When the upper arm of a welding robot swings fully back, it comes down on a polyurethane buffer. This part holds that buffer above the turret's 20 mm aluminium disc and also steadies the shoulder's near cheek. Measured from the buffer's axis and the disc's top, the 50 mm buffer sits at a height of 113 mm on an M10 stud 10 mm long, and is pressed down with 13 kN. The cheek's flat inner face stands 43 mm to one side, and its M10 screw arrives 77 mm up and 8 mm forward of the axis. On the other side a 16 mm cable harness runs parallel to the cheek, 44 mm from the axis. Its centre runs 10 mm above the disc. Abreast of the buffer's axis it begins to bend round the post's front, on a 52 mm radius, and passes under the cheek 50 mm forward of the axis. The disc can be drilled from below. Ten a year, in a hall with welding spatter.

This is a short column, so a plain milled block does the work. Its section is 50 × 68 mm with two corners cut off, 3,125 mm², and 13 kN gives only 4.2 MPa. Aluminium 6061 is ample.

The 50 mm width carries the buffer across its full diameter. The depth runs from the cheek's face to 25 mm beyond the buffer's axis, which leaves 11 mm to the harness's straight run. In its bend, though, the harness clears a square front corner by only 1.4 mm, and a cable laid by hand will chafe there. That upright corner therefore has a 10 mm chamfer; this leaves almost 7 mm, and the buffer still stands on metal all round.

Two M10 threads, 24 mm deep, hold the foot from below. Two 10 mm reamed holes beside them place it, so the cheek's screw meets its thread after a rebuild. That side thread is 20 mm deep. The top has an M10 thread 13 mm deep, so the buffer's 10 mm stud cannot bottom.

The outline is milled from both ends, since 113 mm is long for one cutter.

The part in FreeCAD (millimetres):

```python
"""Cheek post. The origin is on the floor, in the turret's axis: the disc's top is z = 232, and the buffer's axis stands at x = -12, y = -162. Forward is -x, and the cheek is toward -y."""

import FreeCAD as App
import Part
from FreeCAD import Vector

PITCH = {2.5: 0.45, 3: 0.5, 4: 0.7, 5: 0.8, 6: 1, 8: 1.25, 10: 1.5, 12: 1.75, 16: 1.5, 20: 1.5}
TAP_DRILL = {2.5: 2.05, 3: 2.5, 4: 3.3, 5: 4.2, 6: 5, 8: 6.8, 10: 8.5, 12: 10.2, 16: 14.5, 20: 18.5}


def grid(across, along):
    return [(a, b) for a in across for b in along]


BUFFER_STUD = (10, 10)  # the stud's thread and length
HUB_TOP = 212
DISC_T = 20
DISC_TOP = HUB_TOP + DISC_T
POST, POST_TOP = [(-37, -205), (-5, -205), (13, -180), (13, -137), (-27, -137), (-37, -147)], 345  # the last two make the chamfer that clears the harness's bend
POST_SCREWS, POST_DOWELS = grid((-12,), (-181, -151)), grid((-28, 4), (-166,))
POST_SIDE_SCREW, POST_BUFFER = [(-20, 309)], [(-12, -162)]
CHEEK_Y = (-230, -205)
WAYS = {"+X": (1, 0, 0), "-X": (-1, 0, 0), "+Y": (0, 1, 0), "-Y": (0, -1, 0), "+Z": (0, 0, 1), "-Z": (0, 0, -1)}


def on(face, level, spots=((0, 0),)):
    """Places on the face that looks along face ("-Y") at that level, each with the way into the part; spots are the other two coordinates."""
    k = "XYZ".index(face[1])
    return [(Vector(*s[:k], level, *s[k:]), Vector(*WAYS[face]) * -1) for s in spots]


def drill(shape, places, d, depth):
    return shape.cut([Part.makeCylinder(d / 2, depth, point, way) for point, way in places])


def tap(shape, places, size, depth):
    shape = drill(shape, places, size, depth)
    return drill(shape, places, TAP_DRILL[size], depth + 2 * PITCH[size])


def ream(shape, places, d, depth):
    shape = drill(shape, places, d, depth)
    return drill(shape, places, d - 0.2, depth + 1)


profile = Part.makePolygon([Vector(x, y, DISC_TOP) for x, y in POST + POST[:1]])
post = Part.Face(profile).extrude(Vector(0, 0, POST_TOP - DISC_TOP))
post = tap(post, on("-Z", DISC_TOP, POST_SCREWS), 10, 24)
post = ream(post, on("-Z", DISC_TOP, POST_DOWELS), 10, 14)
post = tap(post, on("-Y", CHEEK_Y[1], POST_SIDE_SCREW), 10, 20)
post = tap(post, on("+Z", POST_TOP, POST_BUFFER), BUFFER_STUD[0], BUFFER_STUD[1] + 3)

result = post
Part.show(result)
```
